After plastering, this trim hides the edge of a 313 × 277 wall niche and carries the door of a distribution board. From its middle and its back edge: the box's rim, 320 × 292, lies 0.5 to 12.5 behind, as the plaster varies. Four flat forks at (±140, ±70), 3 thick with necks 12.4 wide and heads 16 wide, hold it to the box; each head ends 15 behind the edge.

The door, 283.6 × 253.8 and 7 thick, hangs on 3 mm pins whose axis is at x 137.5, 3.5 ahead of the edge; they reach ±135.5 in height. At the left, a bolt 8 wide must catch 1.8 mm deep at mid-height, its front 0.15 behind the edge. The shut door rests at the back edge. The frame is pushed in by hand, is seen daily, and must resist flame. The plan is 60,000 a year.

A border 30 mm wide round a 286 × 257 opening gives 346 × 317, which covers the niche by 16.5 at the sides and 20 above and below. Flame-retardant ABS moulds to a clean visible face. That face is 2.5 thick, and ribs of 1.4, thin enough to limit sink marks, stiffen it and bear on the box's rim where the plaster is thinnest.

A 2 mm collar reaches 18 mm behind the back edge, into the box. It carries four slotted lugs for the forks, and two ribs at the left on which the shut door rests, so the latch does not depend on the plaster. A notch 12 wide in the collar's rear edge gives the bolt its catch, with 0.4 play.

The hinge pins enter sockets closed all round, so a pull on the door cannot open them. Two side cores form the 3.2 mm bores, which therefore also pierce the top and bottom edges.

CAD program (build123d, mm):

```python
"""Frame."""

from math import radians, tan
from build123d import *

WALL = 2
RIB = 1.4
DRAFT = 1
RIB_DRAFT = 0.5
PLAY = 0.15
CUT = Mode.SUBTRACT
SIDES = (1, -1)
MOUTH_Y = 0.5
RIM_X = 160
RIM_Z = 146
BOSS_D = 8
ARM = 1.5
FRAME = (346, 317)
OPENING = (286, 257)
FACE_Y = -7
FACE_T = 2.5
COLLAR_Y = 18
OPEN_X, OPEN_Z = OPENING[0] / 2, OPENING[1] / 2
HINGE_X = 137.5
HINGE_Y = -3.5
HINGE_D = 3
HINGE_L = 23
HINGE_Z = 112.5
HINGE_PAD = 1.2
KEEPER_Y = -0.25
CLIP_LUG = 3
KNUCKLE_X = 134
SOCKET_Z = HINGE_Z + HINGE_L + 0.5
CLIP_X, CLIP_Y, CLIP_Z, CLIP_T, CLIP_W, CLIP_HEAD = 140, 3, 70, 3, 16, 12
CLIP_NECK = 12.4
FRAME_RIBS = ((40, 36), (120, 108))
BOLT_W = 8


def about(middle, size):
    return middle - size / 2, middle + size / 2


def both(half):
    return -half, half


def block(x, y, z, draft=DRAFT, mode=Mode.ADD):
    """Drafted block in the current part: it spans x and z at depth y[0] and narrows toward y[1]."""
    w, length, h = (abs(b - a) for a, b in (x, y, z))
    inset = length * tan(radians(draft))
    with Locations([(sum(x) / 2, sum(y) / 2, sum(z) / 2)]):
        return Wedge(w, length, h, inset, inset, w - inset, h - inset, rotation=(0, 0, 0 if y[1] > y[0] else 180), mode=mode)


def pan(size, corner):
    """Flat face with a returned edge, as frame and door have."""
    with BuildPart() as shell:
        block(about(0, size[0]), (0, FACE_Y), about(0, size[1]))
        fillet(shell.edges().group_by(Axis.Y)[1], corner)
        fillet(shell.edges().group_by(Axis.Y)[0], 0.8)
        block(about(0, size[0] - 2 * WALL), (0, FACE_Y + FACE_T), about(0, size[1] - 2 * WALL), mode=CUT)
        fillet(shell.edges().filter_by_position(Axis.Y, *about(FACE_Y + FACE_T, 0.1)), 0.6)
    return shell.part


def frame_opening():
    """The door's opening, with a pad behind each hinge pin."""
    with BuildPart() as opening:
        block(both(OPEN_X), (FACE_Y, COLLAR_Y), both(OPEN_Z), RIB_DRAFT)
        for s in SIDES:
            block((KNUCKLE_X - WALL, OPEN_X), (HINGE_Y, COLLAR_Y), (s * (OPEN_Z - HINGE_PAD), s * OPEN_Z), -RIB_DRAFT, CUT)
    return opening.part


def keeper():
    """Notch in the collar's rear edge, in which the bolt catches."""
    with BuildPart() as notch:
        block(about(-OPEN_X, 10), (KEEPER_Y, COLLAR_Y), about(0, BOLT_W + 2 * WALL), -3)
    return notch.part


with BuildPart() as frame:
    inside = FACE_Y + FACE_T
    add(pan(FRAME, 1.5))
    block(both(OPEN_X + WALL), (inside, COLLAR_Y), both(OPEN_Z + WALL), RIB_DRAFT)
    for s in SIDES:  # ribs that stiffen the border and rest on the box's rim
        for x, z in FRAME_RIBS:
            block(about(s * x, RIB), (inside, MOUTH_Y), both(RIM_Z))
            block(both(RIM_X), (inside, MOUTH_Y), about(s * z, RIB))
        block(about(HINGE_X, BOSS_D), (inside, MOUTH_Y), (s * OPEN_Z, s * SOCKET_Z))  # hinge socket, closed all round
    add(frame_opening(), mode=CUT)
    with Locations((HINGE_X, HINGE_Y)):  # the sockets' cores also pierce the top and bottom edges
        Hole(HINGE_D / 2 + 0.1)
    # Slotted lugs for the clips
    with Locations([(x, CLIP_Y + CLIP_HEAD, z) for x in both(CLIP_X) for z in both(CLIP_Z)]):
        block(about(0, CLIP_T + 2 * WALL), (0, CLIP_LUG), about(0, CLIP_W + 2 * WALL), 0)
        block(about(0, CLIP_T + 2 * PLAY), (0, CLIP_LUG), about(0, CLIP_NECK + 2 * PLAY), 0, CUT)
    for s in SIDES:  # the shut door rests on a rib beside each left clip
        block((-OPEN_X - 1, 0.5 - CLIP_X), (COLLAR_Y, 0), about(s * (CLIP_Z + CLIP_W / 2 + ARM), WALL), RIB_DRAFT)
    add(keeper(), mode=CUT)

result = frame.part
```
